Job: carry a magnet ring on the end of a robot joint's motor shaft, under a sensor chip. Datum is the shaft's rear end; minus is forward.

- Shaft: 18.98 mm, free from -7.2 mm, where a nut of 23.4 mm ends. 4,140 rpm.
- Magnet ring: 29 mm outside, 16 mm inside, 1 mm thick, to be bonded. It must run concentric.
- Chip face at +1.9 mm. The gap to the ring is 0.4 mm, and stacked tolerances ask for 0.5 mm of setting either way, then a firm lock that can be undone.
- A fixed 25 mm bore surrounds the shaft up to -3.7 mm, then one of 33 mm up to -2.2 mm.
- A hex key can come in radially at 0° and 90°, through notches that have their floor at -2.2 mm and are open to the rear.

1,500 a year, in a dry, closed room.

The setting range rules out a shoulder on the shaft, so the carrier slides and is locked by two M2 set screws at 90° to each other. They sit 1.2 mm ahead of the shaft's end, where the key can reach them. The 30.5 mm dish is 3.4 mm thick there and gives the threads 5.75 mm of length, more than the 5 mm screws.

A 22 mm hub runs forward through the fixed 25 mm bore. With it the 19 mm bore is 6.7 mm long and takes in 6.2 mm of the shaft, and 0.02 mm of play on that length keeps the ring from wobbling. The hub stays 1 mm off the nut, and the dish 0.8 mm off the fixed face, so both allow the 0.5 mm of setting. The ring is narrower inside than the shaft and stays 0.5 mm off its end, which just allows the setting, with nothing to spare.

The ring lies in a 29.03 mm recess with a 0.5 mm lip, which centres it while the bond cures. Recess and bore are turned in one chucking from 6061-T6, which is light and doesn't disturb the magnets.

CAD program (CadQuery, mm):

```python
"""Motor encoder carrier.

z runs to the rear from the hub's front end, which stands 6.2 mm ahead of the shaft's rear end at mid-setting.
"""

import cadquery as cq

EDGE = 0.3
BREAK = 0.2
GLUE_GAP = 0.03  # off a bonded seat
SET_ANGLES = (0, 90)
MAGNET_RING = (16, 29)
DISH_D, DISH_T, LIP_H, RING_SEAT_D = 30.5, 3.4, 0.5, MAGNET_RING[1] + GLUE_GAP
TAIL_D, DISH_HUB_D, DISH_SEAT = 19, 22, 6.7  # bore, hub, and the height of the ring's seat
DISH_SCREW = DISH_SEAT - DISH_T / 2

dish = (
    cq.Workplane("XY")
    .circle(DISH_HUB_D / 2)
    .extrude(DISH_SEAT - DISH_T)
    .faces(">Z")
    .workplane()
    .circle(DISH_D / 2)
    .extrude(DISH_T + LIP_H)
    .edges(cq.selectors.RadiusNthSelector(-1))
    .chamfer(BREAK)
    .faces(">Z")
    .workplane()
    .cboreHole(TAIL_D, RING_SEAT_D, LIP_H)
    .faces(">Z")
    .edges(cq.selectors.RadiusNthSelector(0))
    .chamfer(BREAK)
    .faces("<Z")
    .edges()
    .chamfer(EDGE)
)

screw_hole = cq.Workplane("YZ", origin=(0, 0, DISH_SCREW)).circle(1).extrude(DISH_D)
for angle in SET_ANGLES:
    dish = dish.cut(screw_hole.rotate((0, 0, 0), (0, 0, 1), angle))

result = dish
```
